A battery isolator switch is mounted inside a vehicle's 5 mm steel rear wall, with its knob reaching out through a 50 mm hole. Water must not get in around it when the vehicle is hosed down or driven through mud. This part seals the joint between the wall and the switch's flat face, which is 68 mm square with 5 mm corner radii.

Taking the hole's centre as the datum, two M5 screws pull the switch against the wall. They lie on one diagonal, each 26 mm across and 26 mm up or down. The painted wall isn't perfectly flat. The joint stays closed for years, in sun, frost and up to 40 °C. One goes into each vehicle, 150 a year.

Only two screws press on this joint, both on one diagonal, so the seal must close under modest force even at the free corners. I choose solid EPDM, which stands weather, frost and water.

It is 2 mm thick. Tightened to 1.7 mm it is squeezed by 15%, and those 0.3 mm take up paint and small errors in the wall.

The outline follows the switch's face, 68 mm square with 5 mm corners, to use all the width there is. With the 50 mm opening that leaves a 9 mm land at the narrowest points. The two screw holes are 5.5 mm, with 9 mm of rubber between them and the opening.

It is cut by laser from sheet. At 150 a year a mould or cutting die would stand idle, and the operator can cut a spare from sheet with a knife.

The part in FreeCAD (millimetres):

```python
"""Isolator gasket."""

import FreeCAD as App
import Part
from FreeCAD import Vector

BOTH = (-1, 1)
CLEAR = {3: 3.4, 4: 4.5, 5: 5.5, 6: 6.6, 8: 9, 10: 11, 12: 13.5}
GASKET_T = 2
ISOLATOR_W = 68
ISOLATOR_HOLE = 50
ISOLATOR_SCREW = 26


gasket = Part.makeBox(ISOLATOR_W, ISOLATOR_W, GASKET_T, Vector(-ISOLATOR_W / 2, -ISOLATOR_W / 2, 0))
corners = [e for e in gasket.Edges if e.BoundBox.ZLength > GASKET_T / 2]
gasket = gasket.makeFillet(5, corners)

holes = [Part.makeCylinder(ISOLATOR_HOLE / 2, GASKET_T + 2, Vector(0, 0, -1))]
for k in BOTH:
    at = Vector(-k * ISOLATOR_SCREW, k * ISOLATOR_SCREW, -1)
    holes.append(Part.makeCylinder(CLEAR[5] / 2, GASKET_T + 2, at))
gasket = gasket.cut(holes)

result = gasket
Part.show(result)
```
